The last gear of a robot's forearm drive turns the whole tube that it sits on. The wheel runs in oil; its torque is 1,400 N m in steady work and 3,300 at start and stop, both ways.

Datum: the inner ring of the tube's rear bearing, on which one side of the wheel bears. A shaft nut presses on the other side, at 52 mm. The seat on the tube is 128.09 mm across, over a bore of 96, with a keyway 18 wide, 7 deep and 40 long for a key 11 high.

The driving pinion has 19 teeth of module 3, 20°, shifted by +0.2, from 3 to 49 mm. Its centre is 174 mm from the tube's, and the reduction must be close to 5.1. The pinion's shaft also carries a wheel 179 mm across, from 50 to 70 mm, which overlaps the side of this one. Play in the mesh is 0.05 mm. Keep the forearm light. 300 a year.

A centre distance of 174 mm at module 3 asks for 116 teeth in all, so the wheel has 97, shifted by −0.2 to match the pinion. At peak the teeth pass 3,300 / 0.1455 = 22.7 kN over a face of 44 mm. That calls for hard flanks: 16MnCr5, hobbed, case-hardened and ground.

The load reverses, and a key alone would work loose. The bore is 128 mm for a 128.09 seat, and the wheel is shrunk on. The fit carries the torque; the key clocks the wheel and backs it up.

The hub is 52 mm long, so that nut and bearing clamp it and not the toothed rim. Between hub and rim a ring 28 mm deep is milled out, which saves about 5.5 kg and leaves a 16 mm web and 13 mm of rim under the teeth. Six 6.8 mm holes round the hub hold the wheel for milling, and take a puller later. Plain holes wouldn't do for that: with bearing and housing behind them no nut can be put on a puller's screws. So they are tapped M8, 16 mm deep from the shaft nut's side, with the threads masked against case-hardening. The fit lets go at about 3,500 / 0.064 = 55 kN, or 9 kN a screw, and M6 screws still pass through for milling.

The model, in build123d:

```python
"""Axis 4 wheel."""

import math
from typing import NamedTuple
from build123d import *

WAYS = {"+x": (1, 0, 0), "-x": (-1, 0, 0), "+y": (0, 1, 0), "-y": (0, -1, 0), "+z": (0, 0, 1), "-z": (0, 0, -1)}
PITCH = {3: 0.5, 4: 0.7, 5: 0.8, 6: 1, 8: 1.25, 10: 1.5, 12: 1.75, 16: 2}


def polar(r, angle, centre=(0, 0)):
    return centre[0] + r * math.cos(math.radians(angle)), centre[1] + r * math.sin(math.radians(angle))


def ring(r, count, start=0, centre=(0, 0)):
    return [polar(r, start + 360 * k / count, centre) for k in range(count)]


def point(axis, level, spot=(0, 0)):
    """A spot is (y, z) across x, (x, z) across y and (x, y) across z."""
    u, v = spot
    return {"x": (level, u, v), "y": (u, level, v), "z": (u, v, level)}[axis[-1]]


class Seat(NamedTuple):
    """A round machined face or bore, open toward side; lead is the chamfer at its mouth, island the diameter of a stud that stays in its middle."""
    side: str
    floor: float
    spot: tuple
    d: float
    deep: float
    lead: float = 0
    island: float = 0


class Flat(NamedTuple):
    """A milled face between two corners, open toward side."""
    side: str
    floor: float
    low: tuple
    high: tuple
    deep: float = 6


class Keyway(NamedTuple):
    """A DIN 6885 keyway in the +x side of a shaft, from z = start to end."""
    floor: float
    wide: float
    start: float
    end: float


class Drill(NamedTuple):
    """A hole that is drilled, tapped (deep is the thread's length) or reamed."""
    at: tuple
    out: tuple
    d: float
    deep: float
    kind: str = "drill"
    through: bool = False
    fine: float = 0

    @property
    def pitch(self):
        return self.fine or PITCH[self.d]

    @property
    def core(self):
        return {"drill": self.d, "ream": self.d - 0.2}.get(self.kind) or round(self.d - self.pitch + 0.01, 1)

    @property
    def drilled(self):
        return self.deep + (0 if self.through or self.kind == "drill" else 2 if self.kind == "ream" else 2 * self.pitch)


def drills(side, level, spots, d, deep, kind="drill", through=False, fine=0):
    return [Drill(point(side, level, spot), WAYS[side], d, deep, kind, through, fine) for spot in spots]


class Teeth(NamedTuple):
    """Involute spur teeth, 20 degrees, from z = start to end."""
    module: float
    count: int
    shift: float
    start: float
    end: float
    thinned: float = 0.025  # half the backlash of its mesh

    @property
    def r(self):
        return self.module * self.count / 2

    @property
    def tip(self):
        return self.r + self.module * (1 + self.shift)

    @property
    def root(self):
        return self.r - self.module * (1.25 - self.shift)


class Bearing(NamedTuple):
    name: str
    bore: float
    od: float
    wide: float
    rollers: int
    kg: float


def marks(*places):
    """Zero marks, each (point, way out): a pair across a joint stands in line when the axis is at 0."""
    return [Drill(tuple(at), tuple(out), *ZERO_MARK) for at, out in places]


ZERO_MARK = (4, 2)
PULLER = (8, 16)  # thread and its length, masked against case-hardening; M6 screws pass through its core for milling
TUBE_REAR_BEARING = Bearing("single-row tapered roller bearing 32926, 130 x 180 x 32", 130, 180, 32, 28, 2.4)
WHEEL_4_TEETH = Teeth(3, 97, -0.2, 4, 48)
WHEEL_4_POCKET = (184, 256, 20)
HOUSING_NOSE = 308
REAR_SEAT = -140
TUBE_ROOT_R = 90
WHEEL_4_SEAT, WHEEL_4_X, WHEEL_4_HUB = 128, REAR_SEAT - TUBE_REAR_BEARING.wide, 52
WHEEL_4_KEY = (18, 11, 7, 40)  # width, height, depth in the shaft, length; it clocks the wheel and backs up its shrink fit, which alone carries 3,500 N m
WHEEL_4 = [(WHEEL_4_SEAT / 2, 0, 1), (75, 0), (79, WHEEL_4_TEETH.start), (WHEEL_4_TEETH.tip, WHEEL_4_TEETH.start), (WHEEL_4_TEETH.tip, WHEEL_4_TEETH.end), (80, WHEEL_4_TEETH.end), (78, WHEEL_4_HUB), (WHEEL_4_SEAT / 2, WHEEL_4_HUB, 1)]
CUT = Mode.SUBTRACT


def outline(corners):
    """A closed sketch through corners (u, v) or (u, v, radius)."""
    spots, ends = [Vector(c[0], c[1]) for c in corners], []
    for k, corner in enumerate(corners):
        back, ahead = (spots[k - 1] - spots[k]).normalized(), (spots[(k + 1) % len(spots)] - spots[k]).normalized()
        leg = corner[2] / math.tan(math.radians(back.get_angle(ahead)) / 2) if len(corner) > 2 else 0
        ends.append((spots[k] + back * leg, -back, spots[k] + ahead * leg))
    return joined(ends)


def belt(circles, inset=0):
    """A sketch drawn anticlockwise round circles (u, v, r), as a belt runs; a negative radius bends it inward."""
    spans = []
    for (u0, v0, r0), (u1, v1, r1) in zip(circles, circles[1:] + circles[:1]):
        turn = math.degrees(math.atan2(v1 - v0, u1 - u0) + math.asin((r0 - r1) / math.hypot(u1 - u0, v1 - v0))) - 90
        spans.append((Vector(polar(r0 - inset, turn, (u0, v0))), Vector(polar(r1 - inset, turn, (u1, v1)))))
    return joined([(before[1], before[1] - before[0], after[0]) for before, after in zip(spans[-1:] + spans, spans)])


def joined(bends):
    """A face from bends (start, direction, end) and the straights between them."""
    edges = []
    for (start, way, end), (following, _, _) in zip(bends, bends[1:] + bends[:1]):
        if (end - start).length > 1e-6:
            edges.append(Edge.make_tangent_arc(start, way, end))
        edges.append(Edge.make_line(end, following))
    return Face(Wire(edges))


def oblong(low, high, r=0):
    corners = [(low[0], low[1]), (high[0], low[1]), (high[0], high[1]), (low[0], high[1])]
    return outline([(*c, r) for c in corners] if r else corners)


def slot(a, b, r):
    return belt([(*a, r), (*b, r)])


def chamfered(profile):
    """The points of a turned profile whose corners are (r, z) or (r, z, chamfer)."""
    points = []
    for k, corner in enumerate(profile):
        if len(corner) == 2:
            points.append(corner)
            continue
        for other in (profile[k - 1], profile[(k + 1) % len(profile)]):
            share = corner[2] / math.dist(corner[:2], other[:2])
            points.append(tuple(c + (o - c) * share for c, o in zip(corner[:2], other[:2])))
    return points


def across(axis, level):
    """The sketch plane across an axis."""
    return {"x": Plane.YZ.offset(level), "y": Plane.XZ.offset(-level), "z": Plane.XY.offset(level)}[axis[-1]]


def facing(at, out):
    """The plane at a point whose z points out."""
    out = Vector(out).normalized()
    return Plane(Vector(at), x_dir=Vector(0, 1, 0) if abs(out.X) > 1e-6 else Vector(1, 0, 0), z_dir=out)


def prism(sketch, axis, start, end, mode=Mode.ADD):
    extrude(across(axis, start) * sketch, end - start, dir=WAYS["+" + axis], mode=mode)


def spin(profile, axis="z", spot=(0, 0), mode=Mode.ADD):
    """A revolve of corners (r, level) or (r, level, radius)."""
    origin, way = point(axis, 0, spot), Vector(WAYS["+" + axis])
    radial = Vector(0, 0, -1) if axis != "z" else Vector(1, 0, 0)
    revolve(Plane(origin, x_dir=radial, z_dir=radial.cross(way)) * outline(profile), Axis(origin, way), mode=mode)


def tool(cut):
    """The room that a seat, flat, keyway or hole takes out."""
    if isinstance(cut, Flat):
        return Solid.extrude(across(cut.side, cut.floor) * oblong(cut.low, cut.high), Vector(WAYS[cut.side]) * cut.deep)
    if isinstance(cut, Keyway):
        return Solid.extrude(across("x", cut.floor) * slot((0, cut.start + cut.wide / 2), (0, cut.end - cut.wide / 2), cut.wide / 2), (cut.wide, 0, 0))
    r = cut.d / 2
    if isinstance(cut, Seat):
        place = facing(point(cut.side, cut.floor, cut.spot), WAYS[cut.side])
        profile = [(0, 0), (r, 0), (r, cut.deep - cut.lead), *([(r + cut.lead, cut.deep)] if cut.lead else []), (0, cut.deep)]
        if stud := cut.island / 2:
            profile = [(stud, 0), (r, 0), (r, cut.deep), *([(stud - cut.lead, cut.deep)] if cut.lead else []), (stud, cut.deep - cut.lead)]
    else:
        place, core = facing(cut.at, cut.out), cut.core / 2
        step = [(core, -cut.deep), (core, -cut.drilled)] if cut.drilled > cut.deep else []
        profile = [(0, 0), (r, 0), (r, -cut.deep), *step, (0, -cut.drilled - (0 if cut.through else core * math.tan(math.radians(31))))]
    return place.location * Solid.revolve(Plane.XZ * outline(profile), 360, Axis.Z)


def machine(cuts):
    """Seats and faces first, then the holes."""
    for holes in (False, True):
        if tools := [tool(cut) for cut in cuts if isinstance(cut, Drill) == holes]:
            add(tools, mode=CUT)


def toothed(gear, over=0):
    """The outline of a spur gear, with a tooth on +x."""
    pressure = math.radians(20)
    base, tip = gear.r * math.cos(pressure), gear.tip + over
    half = (math.pi / 2 + 2 * gear.shift * math.tan(pressure) - gear.thinned / gear.module) / gear.count + math.tan(pressure) - pressure
    start = max(base, gear.root)
    flank = [(r, math.degrees(half - math.tan(a := math.acos(base / r)) + a)) for r in (start, start + 0.4 * (tip - start), tip)]
    fillet = math.degrees(0.35 * gear.module / gear.root) if base > gear.root else 0
    foot, edges = flank[0][1] + fillet, []
    for k in range(gear.count):
        middle, following = 360 * k / gear.count, 360 * (k + 1) / gear.count
        up, down = [Vector(polar(r, middle - a)) for r, a in flank], [Vector(polar(r, middle + a)) for r, a in flank[::-1]]
        feet = [Vector(polar(gear.root, a)) for a in (middle - foot, middle + foot, following - foot)]
        tooth = [Edge.make_three_point_arc(*up), Edge.make_line(up[2], down[0]), Edge.make_three_point_arc(*down)]
        if fillet:
            knees = [Vector(polar(gear.root + 0.14 * gear.module, middle + way * (flank[0][1] + fillet / 3))) for way in (-1, 1)]
            tooth = [Edge.make_three_point_arc(feet[0], knees[0], up[0]), *tooth, Edge.make_three_point_arc(down[2], knees[1], feet[1])]
        edges += tooth
        edges.append(Edge.make_line(feet[1], feet[2]))
    return Face(Wire(edges))


def pocket(size, wheel):
    """The ring that is milled out of a wheel between hub and rim."""
    inner, outer, floor = size
    return Seat("+z", floor, (0, 0), outer, wheel.end - floor, island=inner)


def lightened(size, wheel):
    """A wheel's pocket, and the holes round its hub by which it is screwed down for milling, and drawn off its shaft."""
    threads = drills("+z", wheel.end, ring(size[0] / 2 - 6.5, 6, 30), *PULLER, "tap", True)
    return [pocket(size, wheel), *[Drill(hole.at, hole.out, hole.core, wheel.end - wheel.start, through=True) for hole in threads], *threads]


WHEEL_4_KEY_Z = (WHEEL_4_X - 2 - WHEEL_4_KEY[3], WHEEL_4_X - 2)
TUBE_CUTS = [Keyway(WHEEL_4_SEAT / 2 - WHEEL_4_KEY[2], WHEEL_4_KEY[0], *WHEEL_4_KEY_Z), *marks(((0, -TUBE_ROOT_R, HOUSING_NOSE + 12), WAYS["-y"]))]
WHEEL_4_CUTS = lightened(WHEEL_4_POCKET, WHEEL_4_TEETH)
WHEEL_4_KEYWAY = (WHEEL_4_KEY[0], TUBE_CUTS[0].floor + WHEEL_4_KEY[1] + 0.3)
profile = WHEEL_4
cuts = WHEEL_4_CUTS
teeth = [WHEEL_4_TEETH]
keyway = WHEEL_4_KEYWAY

with BuildPart() as piece:
    spin(chamfered(profile))
    for gear in teeth:
        prism(Face(Wire.make_circle(gear.tip + 2), [toothed(gear, 0.1).outer_wire()]), "z", gear.start, gear.end, CUT)
    if keyway:
        prism(oblong((0, -keyway[0] / 2), (keyway[1], keyway[0] / 2)), "z", min(c[1] for c in profile), max(c[1] for c in profile), CUT)
    machine(cuts)

result = piece.part
```
